Each end of a suitcase's body is a bare wooden board that needs a decorative, wipeable skin. Sizes are in mm, y from the middle of the end, z down from the rim.

- Board: 9 thick, top at z = 1.1, sides at y = ±156, bottom at z = 101.5, lower corners of radius 27.5. The outer edge is rounded to 3 at the sides and bottom.
- A metal guard's flange lies over the board's top, with 0.5 between them.
- A leather binding will hide a margin of the outer face, in to y = ±141.5 and z = 87. It should grip the skin's edge by at least 8.
- Inside, rails touch the board beyond y = ±142.5, and the lining starts at z = 7.
- A rivet of 5 mm passes at y = 0, z = 40.
- It sees showers and rubbing.
- 40,000 a year.

I use leatherette 0.5 mm thick, which just fills the gap under the guard's flange. A steel-rule die cuts it flat, and it is then folded over the board's top edge and glued.

On the outer face it ends at y = ±152 and z = 97.5, with corners of 23.5 mm radius. That is 1 mm inside the board's rounding, so the sheet never has to stretch over a double curve. The binding still covers 10.5 mm of it, and no cut edge shows.

The fold runs over the top and down the inner face to z = 7, where it meets the lining. The rails touch the board at both sides, so this turned-in part is notched there and spans only y = ±142.

A 5.3 mm hole lets the rivet through.

The part in CadQuery (millimetres):

```python
"""Body end cover.

z points up from the rim, so depths below it are negative; x points outward from the board's inner face.
"""

import cadquery as cq

DEPTH = 315
BODY_H = 103
CORNER_R = 29
BINDING_T = 1.5
COVER_T = 0.5
PLY_T = 3
LINER_T = 0.5
BOARD_T = 9
TURN_IN = 7
RAIL_T = 10
GUARD_T = 0.6
BODY_STAY_Z = 40
POST_HOLE = 5.3
WALL_Y = DEPTH / 2 - BINDING_T
WALL_T = COVER_T + PLY_T + RAIL_T
PLY_OUT = BINDING_T + COVER_T
WOOD_TOP = GUARD_T + COVER_T
LINED = PLY_OUT + PLY_T + LINER_T
RAIL_Y = WALL_Y - WALL_T
INSIDE_Y = RAIL_Y - LINER_T

# The sheet up the outer face of the wood, over the rim and down inside
cover = (
    cq.Workplane("XZ", origin=(0, DEPTH / 2, 0))
    .polyline([
        (BOARD_T + COVER_T, -BODY_H),
        (BOARD_T + COVER_T, -GUARD_T),
        (-COVER_T, -GUARD_T),
        (-COVER_T, -TURN_IN),
        (0, -TURN_IN),
        (0, -WOOD_TOP),
        (BOARD_T, -WOOD_TOP),
        (BOARD_T, -BODY_H),
    ])
    .close()
    .extrude(DEPTH)
    .edges("|Y and >>Z[-2]")
    .fillet(COVER_T)
    .edges("|Y and >Z")
    .fillet(2 * COVER_T)
)

# The skin's outline seen from the case's end, 1 mm inside the board's rounding
outline = (
    cq.Workplane("XY", origin=(0, 0, LINED - BODY_H))
    .box(4 * BOARD_T, DEPTH - 2 * LINED, BODY_H - LINED, centered=(True, True, False))
    .edges("|X and <Z")
    .fillet(CORNER_R - LINED)
)

# Room for the walls at both ends of the turn-in
walls = (
    cq.Workplane("XY")
    .pushPoints([(0, -DEPTH / 2), (0, DEPTH / 2)])
    .box(2 * COVER_T, DEPTH - 2 * INSIDE_Y, BODY_H)
)

post_hole = (
    cq.Workplane("YZ", origin=(0, 0, -BODY_STAY_Z))
    .circle(POST_HOLE / 2)
    .extrude(2 * BOARD_T)
)

result = cover.intersect(outline).cut(walls).cut(post_hole)
```
